Design the piece that backs the right-hand guard handle of a monitor and joins it to the tray. Datum: monitor's centre line x = 0, front y = 0, shelf z = 0 (mm).

The handle's two M4 screws come from behind at x 164, z 14 and 38. They pull this part against steel sleeves that end at y 23. The tray's floor top is at z 9, starting at y 30, with M4 screws from below at x 138, y 58 and 96. The tray is painted, and toothed washers under these screws' heads bite through to its steel. The tray's side has its inner face at x 162. The mains switch board fills x 129 to 151, y 43 to 45, z 14 to 46, so the handle must be earthed through this part, and the board needs free space behind it up to y 50.

Loads act on the handle at y −14: 82 N upward when someone lifts, or 100 N sideways. 4,000 are needed yearly.

The two loads cross at right angles, so thickness matters as well as depth. I use 2.5 mm galvanised steel, punched and bent. Its bare zinc takes the handle's earth as far as the clinch nuts; from there the tray screws and their toothed washers carry it through the tray's paint, so plain washers must not replace them.

A front plate takes the handle's screws. From its inner edge a web runs back, standing on edge beside the switch board, and turns into a floor flange that starts at y = 50, behind the board. The flange has clinch nuts for the two tray screws.

The web is 30 mm high at its narrowest, 64 mm behind the load. Lifting gives 82 × 64 / 375 = 14 MPa. The side knock bends it across its thickness: 100 × 64 / 31 = about 205 MPa if the plastic front takes no share. At 1 mm thick that would be over 1,200 MPa. The side knock is the case to test.

CAD program (FreeCAD, mm):

```python
"""Right handle bracket. Backs the handle, and joins the bezel to the tray by a web that stands on edge."""

import FreeCAD as App
import Part
from FreeCAD import Vector

sheet = 1
wall = 3
m4_clear = 4.5
clinch_d = 5.4
strip_y = 20
inside_y = strip_y + wall
handle_x = 164
handle_z = (14, 38)
handle_legs = [(handle_x, z) for z in handle_z]
tray_z = 8
floor_z = tray_z + sheet
foot_x = 138  # the front feet stand under the handle brackets
angle_t, angle_x, angle_y, angle_z = 2.5, (130, 152.5, 169), (45, 50, 104), (9.2, 14, 44)
angle_screws = [(foot_x, 58), (foot_x, 96)]

(x0, x1, x2), (y0, y1, y2), (z0, z1, z2) = angle_x, angle_y, angle_z
x, y, z = x1 + angle_t, inside_y + angle_t, floor_z + angle_t


def bend(body, outer, inner):
    """Round the fold of an angle, given the middles of its outer and inner corner edges."""
    for middle, radius in ((outer, 2 * angle_t), (inner, angle_t)):
        edge = min(body.Edges, key=lambda e: e.CenterOfMass.distanceToPoint(middle))
        body = body.makeFillet(radius, [edge])
    return body


profile = [(x1, inside_y), (x2, inside_y), (x2, y), (x, y), (x, y0), (x1, y0), (x1, inside_y)]
handle_flange = bend(
    Part.Face(Part.makePolygon([Vector(px, py, z0) for px, py in profile])).extrude(
        Vector(0, 0, z2 - z0)
    ),
    Vector(x1, inside_y, (z0 + z2) / 2),
    Vector(x, y, (z0 + z2) / 2),
)

web = Part.makeBox(angle_t, y2 - y0, z2 - z1, Vector(x1, y0, z1))

profile = [(x0, floor_z), (x, floor_z), (x, z2), (x1, z2), (x1, z), (x0, z), (x0, floor_z)]
tray_flange = bend(
    Part.Face(Part.makePolygon([Vector(px, y2, pz) for px, pz in profile])).extrude(
        Vector(0, y1 - y2, 0)
    ),
    Vector(x, (y1 + y2) / 2, floor_z),
    Vector(x1, (y1 + y2) / 2, z),
)

screw_holes = [
    Part.makeCylinder(clinch_d / 2, angle_t, Vector(px, py, floor_z)) for px, py in angle_screws
]
handle_holes = [
    Part.makeCylinder(m4_clear / 2, angle_t, Vector(px, inside_y, pz), Vector(0, 1, 0))
    for px, pz in handle_legs
]

result = handle_flange.fuse(web).fuse(tray_flange)
for hole in screw_holes + handle_holes:
    result = result.cut(hole)
result = result.removeSplitter()
Part.show(result)
```
